Round the mouth of our steam autoclave, the cabinet needs a cover that sheds spilt water and lets the vessel stand free. It goes on from above, after the vessel. Measure from the vessel's axis and the floor.

The vessel's flange is 400 mm across and rises to 890. Two posts, 40 mm across, stand 236 mm from the axis at 45° and 225°. Posts and flange carry the steam's load and mustn't bear on the cover. Lip seals close a 3 mm gap round all three; their groove grips a 1 mm edge. Under the cover, a 48 mm collar on the 45° post reaches 866.5.

The cabinet is 490 mm square outside and its walls end at 868. M4 screws enter its rear at x = ±231 and its left side at y = ±170, at height 857. The back cover ends at 847. Make 1,500 a year.

The seals grip a 1 mm edge, so the cover is 1 mm sheet, in 304 because it is splashed and wiped. It is laser cut, which needs no tool for the large openings, then folded and polished.

The openings are 406 mm for the flange and 46 mm for the posts, 3 mm clear all round.  Beside the flange the sheet narrows to about 43 mm, and flat it would be limp there. A 22 mm lip folded down along each side cures that: on edge it has 22³ / 12 = 887 mm⁴, against 3.6 for the strip.

Inside the lips it measures 490.8 mm. It lies against the rear and left walls, where the screws pull it, and the 0.8 mm left over at the front and right takes up folding errors. The upper face is at 870, so the underside clears the post's collar by 2.5 mm. The rear lip ends 1 mm above the back cover.

CAD program (CadQuery, mm):

```python
"""Top."""

from math import cos, radians, sin
import cadquery as cq

CAB = 490
TOP_Z = 870
SHEET = 1
WALL = CAB / 2
LIP = 22
LIP_GAP = 0.8
CLEAR4 = 4.5
COVER_X = WALL - 14
TOP_SCREW_Y = 170
TOP_SCREW_Z = TOP_Z - 13
TOP_GAP = 3  # round the flange and the posts, closed by lip seals
FLANGE_D = 400
BEAM_ANGLE = 45
POST_R = 236
POST_D = 40


def rod(d, low, high, at=(0, 0)):
    return cq.Workplane("XY", origin=(*at, low)).circle(d / 2).extrude(high - low)


LEFT = cq.Plane(origin=(-WALL, 0, 0), xDir=(0, -1, 0), normal=(-1, 0, 0))
BACK = cq.Plane(origin=(0, WALL, 0), xDir=(-1, 0, 0), normal=(0, 1, 0))
TOP_SCREWS_BACK = [(s * COVER_X, TOP_SCREW_Z) for s in (-1, 1)]
TOP_SCREWS_LEFT = [(s * TOP_SCREW_Y, TOP_SCREW_Z) for s in (-1, 1)]


def pierce(plane, places, d):
    return cq.Workplane(plane).pushPoints(places).circle(d / 2).extrude(2 * SHEET, both=True)


def rounded_block(width, length, low, high, r):
    """A block with the two top edges that run along y rounded."""
    return (
        cq.Workplane("XY", origin=(0, 0, low))
        .box(width, length, high - low, centered=(True, True, False))
        .edges("|Y and >Z")
        .fillet(r)
    )


def tray(half, top, flange, t):
    """A square sheet with four flanges folded down."""
    length = 2 * (half - 2 * t)
    low = top - flange
    # bends have one thickness inside
    fold = rounded_block(2 * half, length, low, top, 2 * t).cut(
        rounded_block(2 * (half - t), length, low, top - t, t)
    )
    return fold.union(fold.rotate((0, 0, 0), (0, 0, 1), 90))


def polar(r, angle):
    return r * cos(radians(angle)), r * sin(radians(angle))


TOP_HALF, TOP_AT = WALL + LIP_GAP / 2 + SHEET, (LIP_GAP / 2, -LIP_GAP / 2)
TOP_HOLES = [((0, 0), FLANGE_D + 2 * TOP_GAP), *[(polar(s * POST_R, BEAM_ANGLE), POST_D + 2 * TOP_GAP) for s in (-1, 1)]]

part = tray(TOP_HALF, TOP_Z, LIP, SHEET).translate((*TOP_AT, 0))
for at, d in TOP_HOLES:
    part = part.cut(rod(d, TOP_Z - SHEET, TOP_Z, at))
part = part.cut(pierce(BACK, TOP_SCREWS_BACK, CLEAR4))
part = part.cut(pierce(LEFT, TOP_SCREWS_LEFT, CLEAR4))

result = part
```
